The electronics of a liquid handler need a floor, 65 mm above its deck. Places are x/y in mm, from the cabinet's centre and the front bulkhead's face.

- Standoffs below, M4 threads: ±284/110, ±284/385, -20/140, -10/420.
- Units with M4 threads underneath: -267/176, -77/188, 175/35, 255/105, 25/34, 135/344.
- Brackets fixed by M4 screws from above, with no access below: -41/223, -41/313, 201/223, 201/313, -284/44, -284/144, -4/378, 140/378.
- RF board, 5 mm above the floor, M3: -271/351, -271/417, -97/351, -208/417, -118/390.
- Standoffs for a second board, M4 from below: -292/264, -292/404, -95/264, -95/339.
- Earth lead: 270/425.
- Leads rise near -52/385 and 245/185.
- A camera slide passes upright through x -90 to 1, y up to 84.
- Load: 5 kg (estimate).
- Room: x ±323, y 12 to 468; mains leads need 15 mm at the rear.
- 15 to 30 °C. 40 a year.

Thirty fixing points at one level suggest a flat sheet with every hole cut by laser in one pass. I use 3 mm 5052-H32, 600 x 432 mm, anodised. It weighs 0.242 m² x 3 mm x 2700 kg/m³ = 2.0 kg; steel of that thickness would weigh 5.7 kg.

It has no folded edges, as six standoffs carry it. The two near the middle cut the 568 mm span between the outer ones roughly in half.

Where a screw comes from above and nobody can hold a nut below, the hole is 5.4 mm for a pressed-in M4 nut. The RF board's holes are 4.2 mm for pressed-in standoffs, and the earth point takes a pressed-in stud. The other holes are 4.5 mm, for plain M4 screws.

Anodising insulates, and the tray carries mains supplies. So the earth point is masked before anodising, hole and a 10 mm circle on top, and its toothed washer seats on bare metal. The seats of the screws and pressed-in nuts are masked too, as they bond the units and brackets to the tray.

The front has a notch from x -106 to 6, back to y 92. It clears the camera slide by 5 mm on the right and 8 mm behind. Two windows of 60 x 70 mm with rounded corners let the leads up beside the units they serve.

The part in FreeCAD (millimetres):

```python
"""Tray."""

import FreeCAD as App
import Part
from FreeCAD import Vector

METRIC = {2: (0.4, 2.4, 4.5), 2.5: (0.45, 2.9, 5), 3: (0.5, 3.4, 6), 4: (0.7, 4.5, 8), 5: (0.8, 5.5, 10), 6: (1, 6.6, 11)}  # pitch, clearance, counterbore


def grid(xs, ys):
    return [(x, y) for x in xs for y in ys]


TRAY_EARTH = (270, 425)
TRAY_T = 3
TRAY_POSTS = grid((-284, 284), (110, 385)) + [(-20, 140), (-10, 420)]
TRAY_WINDOWS = [(-52, 385), (245, 185)]
WINDOW = (30, 35, 10)
UNITS = {"Computer supply": (-199, 89, 140, 150, 86), "Drive supply": (-172, 182, 220, 32, 90), "RF supply": (215, 70, 110, 90, 50),
         "Computer": (80, 189, 140, 330, 92)}
UNIT_SCREWS = {name: [(x - w / 2 + 15, y - d / 2 + 10), (x + w / 2 - 15, y + d / 2 - 10)] for name, (x, y, w, d, h) in UNITS.items() if name != "Computer supply"}
ATX_FEET = grid((-15,), (-45, 55))
CAGE = (80, 268)
CAGE_FEET = grid((-121, 121), (-45, 45))
RAIL_FEET = grid((-4, 140), (378,))
RF_AT = (-184, 384)
RF_HOLES = [(-87, -33), (-87, 33), (87, -33), (-24, 33), (66, 6)]
BOARD_AT = (-199, 334)
BOARD_POSTS = [(-93, -70), (-93, 70), (104, -70), (104, 5)]


def shifted(points, x, y):
    return [(x + u, y + v) for u, v in points]


def prism(points, start, end, radius=0):
    corners = [Vector(x, y, start) for x, y in points]
    solid = Part.Face(Part.makePolygon(corners + corners[:1])).extrude(Vector(0, 0, end - start))
    if radius:
        upright = [e for e in solid.Edges if e.BoundBox.ZLength > (end - start) / 2]
        solid = solid.makeFillet(radius, upright)
    return solid


def block(x0, x1, y0, y1, z0, z1, radius=0):
    return prism([(x0, y0), (x1, y0), (x1, y1), (x0, y1)], z0, z1, radius)


def holes(d, places, depth=15):
    return [Part.makeCylinder(d / 2, depth, Vector(x, y, 0)) for x, y in places]


def cleared(size, places, depth=15):
    return holes(METRIC[size][1], places, depth)


BOARD_FEET = shifted(BOARD_POSTS, *BOARD_AT)
ATX_FACE = (UNITS["Computer supply"][0] - UNITS["Computer supply"][2] / 2, UNITS["Computer supply"][1])
TRAY_NUTS = shifted(CAGE_FEET, *CAGE) + shifted(ATX_FEET, *ATX_FACE) + RAIL_FEET

part = prism([(-300, 14), (-106, 14), (-106, 92), (6, 92), (6, 14), (300, 14), (300, 446), (-300, 446)], 0, TRAY_T, 5)
cuts = []
for x, y in TRAY_WINDOWS:
    cuts.append(block(x - WINDOW[0], x + WINDOW[0], y - WINDOW[1], y + WINDOW[1], 0, TRAY_T, WINDOW[2]))
cuts += holes(4, [TRAY_EARTH])
cuts += cleared(4, TRAY_POSTS + BOARD_FEET + sum(UNIT_SCREWS.values(), []))
cuts += holes(5.4, TRAY_NUTS)
cuts += holes(4.2, shifted(RF_HOLES, *RF_AT))

result = part.cut(cuts)
Part.show(result)
```
